This gear turns the cross tube that swings both front flippers of a tracked robot. Measure along the tube from the robot's middle plane.

- Pinion: module 2.5, 18 teeth, 20° pressure angle, from 87 to 115 mm, its axis 67.5 mm from the tube's.
- Tube: 41.96 mm outside, with a flipper shaft inside it. Both have a 10 mm cross hole at 121 mm, for a hardened pin 55 mm long.
- Room: a slot in the base plate runs from 84 to 115 mm. From 116 mm outward, a bearing cheek leaves a radius of 41 mm round the tube's axis. The next piece starts at 165 mm.

The flippers need 200 N m, with peaks of 300 N m, and all of it may go to one side. They move slowly, at 12 degrees a second. Twelve gears a year.

The centre distance and the pinion fix 36 teeth, a 2:1 reduction. At 300 N m the tooth force is 300 / 0.045 = 6.7 kN. On a 24 mm face that bends the teeth with about 290 MPa (form factor 0.38), so I use 42CrMo4 and harden the teeth. The face runs from 88 to 112 mm, inside the pinion's width and clear of the slot's edges.

A 58 mm hub carries on to 132 mm, past the cheek, to reach the pin. The pin reaches 6.5 mm into its 8 mm wall at each side and presses there with 300 / 0.0485 = 6.2 kN, or about 95 MPa over 10 × 6.5 mm. Beyond the hole, 6 mm of metal remains.

The blank is turned and hobbed. The pin hole is reamed in a jig before hardening, and the 42 mm bore is ground afterwards so that it slides onto the tube.

The part in CadQuery (millimetres):

```python
"""Flipper gear."""

import math
import cadquery as cq

LEAD_IN = 0.5

TUBE_D = 42
PIN_AT = 121
PIN_D = 10
FLIPPER_GEAR = (2.5, 36)  # module, teeth
GEAR_Y = (88, 112)


def polar(radius, degrees):
    return radius * math.cos(math.radians(degrees)), radius * math.sin(math.radians(degrees))


def teeth(module, count, z):
    """Involute teeth of 20 degrees, one of them toward +x."""
    radius = module * count / 2
    backlash = 0.08 * module
    base, root, tip = radius * math.cos(math.radians(20)), radius - 1.25 * module, radius + module

    def involute(angle):
        return math.tan(angle) - angle

    def half(r):
        return math.degrees(
            math.pi / 2 / count
            - backlash / 2 / radius
            + involute(math.radians(20))
            - involute(math.acos(min(base / r, 1)))
        )

    pitch = 360 / count
    sketch = cq.Workplane("XY", origin=(0, 0, z)).moveTo(*polar(root, -half(root)))
    for k in range(count):
        middle = k * pitch
        sketch = (
            sketch
            .threePointArc(polar(radius, middle - half(radius)), polar(tip, middle - half(tip)))
            .threePointArc(polar(tip, middle), polar(tip, middle + half(tip)))
            .threePointArc(polar(radius, middle + half(radius)), polar(root, middle + half(root)))
            .threePointArc(polar(root, middle + pitch / 2), polar(root, middle + pitch - half(root)))
        )
    return sketch.close()


gear = teeth(*FLIPPER_GEAR, GEAR_Y[0]).extrude(GEAR_Y[1] - GEAR_Y[0])

hub = (
    cq.Workplane("XY", origin=(0, 0, GEAR_Y[1] - 2))
    .circle(58 / 2)
    .extrude(PIN_AT + 11 - (GEAR_Y[1] - 2))
)

# The tube's seat, with a lead-in at its mouth
gear = (
    gear.union(hub)
    .faces(">Z").workplane(origin=(0, 0, PIN_AT + 11))
    .hole(TUBE_D)
    .faces(">Z").edges()
    .chamfer(LEAD_IN)
)

cross_hole = (
    cq.Workplane("XZ", origin=(0, 0, PIN_AT))
    .circle(PIN_D / 2)
    .extrude(58 / 2 + 1, both=True)
)

result = gear.cut(cross_hole)
```
